- Floor of a vacuum gripper's case: carries four cups and routes 10 L/min of air. 1,000 a year; keep it light.
- Datum: underside centre, mm.
- Case: opening 111x94, R6, ledge at z=12; M4x16 screws from below at (±49.5,-41), (49.5,41), (-46.5,41), each with a 4.5x1 O-ring on top. Rim O-ring: 1.5 cord.
- Cup fittings: G1/8 at (±25,±25), entering 6, each below a 9x4 felt filter; 39 N pull each.
- M5 silencer below: (0,-15).
- Flat cover above, on a 1.5 gasket; M3 screws at (-14,-22), (-1,-25), (30,-14.5), (47.5,-20), (30,3), (8,17.5), (-16,15), (-23,-41), (25,-41), (-22,38), (5,38), (30,38), (50,30.5).
- Connect front cups to (-3,-32), (14,-32), (39,-32); rear cups to (25,19), (37,-7), (27,-7); suction (35,26) to check cartridges, 7 across, at (39,-24), (45,-7); silencer to (35,12), (14,-24), (19,-7).
- M3 side threads, z=4.5: ±15, ±35 front and rear; ±10, ±15, ±35 at the ends.

Four separate air paths have to cross a 12 mm plate without meeting. I mill them as open grooves in the upper face of 6061 plate. Long cross-drillings would need plugs among the side threads.

Each groove is 3 x 3 mm, so the full 167 cm³/s runs at 18.5 m/s. They start in the floor of a 1.2 mm recess. The 1.5 mm gasket is squeezed 20% there, while the cover seats on metal around it.

The cup ports are drilled 8.8 mm deep from below, 1 mm past the groove floors, and a 5 mm throat opens them further. With the fitting 6 mm in, the filter is squeezed from 4 to 2.8 mm and stays put. The check cartridges drop into stepped bores from above.

The side threads are blind, and the rim groove lies above them. A well of 32 x 24 x 9 mm, where no air runs, saves about 18 g and leaves a 3 mm floor.

CAD program (build123d, mm):

```python
"""Manifold."""

import math
from build123d import *

def corners(x, y):
    return [(u * x, v * y) for v in (-1, 1) for u in (-1, 1)]


TAP_DRILL = {2.5: 2.05, 3: 2.5, 4: 3.3, 5: 4.2, 6: 5}
CLEAR = {2.5: 2.9, 3: 3.4, 4: 4.5}
PORT_D = 9.728
PORT_DRILL = 8.8
LEAD_IN = 0.5
CUP_PITCH = 50
CUPS = corners(CUP_PITCH / 2, CUP_PITCH / 2)
SEAT_W, SEAT_D, SEAT_R, SEAT_PLAY = 111, 94, 6, 0.1
CASE_X = 49.5
CASE_Y = 41
CASE_KEY = 3  # one screw stands so far in, and the plate fits one way round only
CASE_SCREWS = [(-CASE_X, -CASE_Y), (CASE_X, -CASE_Y), (CASE_KEY - CASE_X, CASE_Y), (CASE_X, CASE_Y)]
SIDE_Z, FRONT_HOLES, END_HOLES = 4.5, (-35, -15, 15, 35), (-35, -15, -10, 10, 15, 35)
SIDE_THREAD = 5.5
SIDE_DRILL = 7
PLATE_W, PLATE_D, PLATE_R = SEAT_W - 2 * SEAT_PLAY, SEAT_D - 2 * SEAT_PLAY, SEAT_R - SEAT_PLAY
GROOVE_W = 2
GROOVE_DEPTH = 1.1
GROOVE_IN = 2.5
CBORE_D, CBORE_DEPTH, SCREW_SEAL_D = 8, 4.2, 6.6
TOP_BLEND = 4.5
MANIFOLD_T = 12
GASKET_RECESS = 1.2
GALLERY_W, GALLERY_DEPTH = 3, 3
PORT_THREAD, PORT_DEPTH, PORT_THROAT = 7.4, 8.8, 5
CHECK_D, CHECK_FLANGE, CHECK_BORE, CHECK_DEPTH = 7, 1, 6, 7
WELL_AT, WELL_W, WELL_D, WELL_DEPTH = (-29, -1), 32, 24, 9
SILENCER_AT = (0, -15)
VALVES = {"isolate A": (39, -28, 90), "vent A": (14, -28, -90), "isolate B": (41, -7, 0), "vent B": (23, -7, 0)}
VALVE_PORT = 4


def on_valve(name, u, v):
    """A point of a valve's foot, in the plan of the manifold."""
    x, y, turn = VALVES[name]
    c, s = round(math.cos(math.radians(turn))), round(math.sin(math.radians(turn)))
    return (x + u * c - v * s, y + u * s + v * c)


INLET = {name: on_valve(name, -VALVE_PORT, 0) for name in VALVES}
OUTLET = {name: on_valve(name, VALVE_PORT, 0) for name in VALVES}
CHECKS = [OUTLET["isolate A"], OUTLET["isolate B"]]
SEAL_SEAT = 0.8
RECESS_OUTLINE = [(-32, -38), (41, -38), (52.8, -29), (52.8, 23.6), (44.4, 32), (-32, 32), (-32, 18), (-9, 18), (-9, -18), (-32, -18)]
RECESS_R = 4
GASKET_PLAY = 0.2
COVER_SCREWS = [(-14, -22), (-1, -25), (30, -14.5), (47.5, -20), (30, 3), (8, 17.5), (-16, 15), (-23, -41), (25, -41), (-22, 38), (5, 38), (30, 38), (50, 30.5)]
COVER_THREAD, COVER_DRILL = 7, 8.8
PUMP_X = -32
PUMP_Y = 19
FLANGE_FRONT = 30
HEAD_T = 8.5
PUMP_PORT = 7
DOME_T = 4.5
NOZZLE_L = 8
HEAD_X = PUMP_X + FLANGE_FRONT
TUBE_BEND = 16
NOZZLE_X = HEAD_X + HEAD_T + DOME_T
SUCTION_AT = (NOZZLE_X + NOZZLE_L + TUBE_BEND, PUMP_Y + PUMP_PORT)
EXHAUST_AT = (SUCTION_AT[0], PUMP_Y - PUMP_PORT)
SENSORS = [(-3, -32), (25, 19)]
GALLERIES = {
    "channel A": [CUPS[0], (-18, -32), (18, -32), CUPS[1], (32, -32), INLET["isolate A"]],
    "channel B": [CUPS[2], CUPS[3], SENSORS[1], (36.5, 19), (42, 13.5), (42, 5), (37, 0), INLET["isolate B"], OUTLET["vent B"]],
    "suction": [SUCTION_AT, (44, 26), (48.5, 21.5), (48.5, -3.5), CHECKS[1], (45, -12), (39, -18), CHECKS[0]],
    "exhaust": [EXHAUST_AT, (27, 12), (19, 4), (19, -13), (14, -18), (3, -18), SILENCER_AT],
    "vent": [(14, -18), INLET["vent A"]],
}


def rounded(points, radius):
    """A polygon with all its corners rounded."""
    with BuildSketch() as sketch:
        Polygon(*points, align=None)
        fillet(sketch.vertices(), radius)
    return sketch.sketch


def side_holes(width, depth):
    """The row of holes along the lower edge, each with its z out of the face."""
    faces = [(0, depth, FRONT_HOLES), (90, width, END_HOLES), (180, depth, FRONT_HOLES), (270, width, END_HOLES)]
    return [Rot(Z=turn) * Pos(u, -across / 2, SIDE_Z) * Rot(X=90) for turn, across, row in faces for u in row]


def plate_outline(inset=0):
    with BuildSketch() as sketch:
        RectangleRounded(PLATE_W - 2 * inset, PLATE_D - 2 * inset, PLATE_R - inset)
    return sketch.sketch


def end_plate(thickness, screws):
    """An end plate, outer face on z = 0: lead-in, seal groove, and four screw holes."""
    with BuildPart() as plate:
        extrude(plate_outline(), thickness)
        chamfer(plate.edges().group_by(Axis.Z)[-1], LEAD_IN)
        with BuildSketch(Plane.XY.offset(thickness - GROOVE_IN)):
            add(plate_outline(-1))
            add(plate_outline(GROOVE_DEPTH), mode=Mode.SUBTRACT)
        extrude(amount=GROOVE_W / 2, both=True, mode=Mode.SUBTRACT)
        with Locations(*screws):
            Hole(CLEAR[4] / 2, thickness)
            Hole(CBORE_D / 2, CBORE_DEPTH)
    return plate.part


def gasket_recess():
    with BuildSketch() as recess:
        add(rounded(RECESS_OUTLINE, RECESS_R))
        offset(amount=GASKET_PLAY)
    return recess.sketch


def galleries():
    with BuildSketch() as grooves:
        for line in GALLERIES.values():
            for a, b in zip(line, line[1:]):
                SlotCenterPoint((Vector(a) + Vector(b)) / 2, b, GALLERY_W)
    return grooves.sketch


floor = Plane.XY.offset(MANIFOLD_T - GASKET_RECESS)
with BuildPart() as manifold:
    add(end_plate(MANIFOLD_T, CASE_SCREWS))
    with Locations(Plane.XY.offset(MANIFOLD_T)), Locations(*CASE_SCREWS):
        Hole(SCREW_SEAL_D / 2, SEAL_SEAT)
    with BuildSketch(floor):
        add(gasket_recess())
    extrude(amount=GASKET_RECESS, mode=Mode.SUBTRACT)
    with BuildSketch(floor):
        add(galleries())
    extrude(amount=-GALLERY_DEPTH, mode=Mode.SUBTRACT)
    with BuildSketch(Plane.XY.offset(MANIFOLD_T)), Locations(WELL_AT):
        RectangleRounded(WELL_W, WELL_D, TOP_BLEND)
    extrude(amount=-WELL_DEPTH, mode=Mode.SUBTRACT)
    with Locations(*CUPS):
        for diameter, depth in ((PORT_D, PORT_THREAD), (PORT_DRILL, PORT_DEPTH), (PORT_THROAT, MANIFOLD_T)):
            Hole(diameter / 2, depth)
    with Locations(floor):
        with Locations(*CHECKS):
            CounterBoreHole(CHECK_BORE / 2, CHECK_D / 2 + 0.05, CHECK_FLANGE, CHECK_DEPTH)
        with Locations(SILENCER_AT):
            Hole(2.5, MANIFOLD_T)
    with Locations(Plane.XY.offset(MANIFOLD_T)), Locations(*COVER_SCREWS):
        CounterBoreHole(TAP_DRILL[3] / 2, 1.5, COVER_THREAD, COVER_DRILL)
    with Locations(*side_holes(PLATE_W, PLATE_D)):
        CounterBoreHole(TAP_DRILL[3] / 2, 1.5, SIDE_THREAD, SIDE_DRILL)

result = manifold.part
```
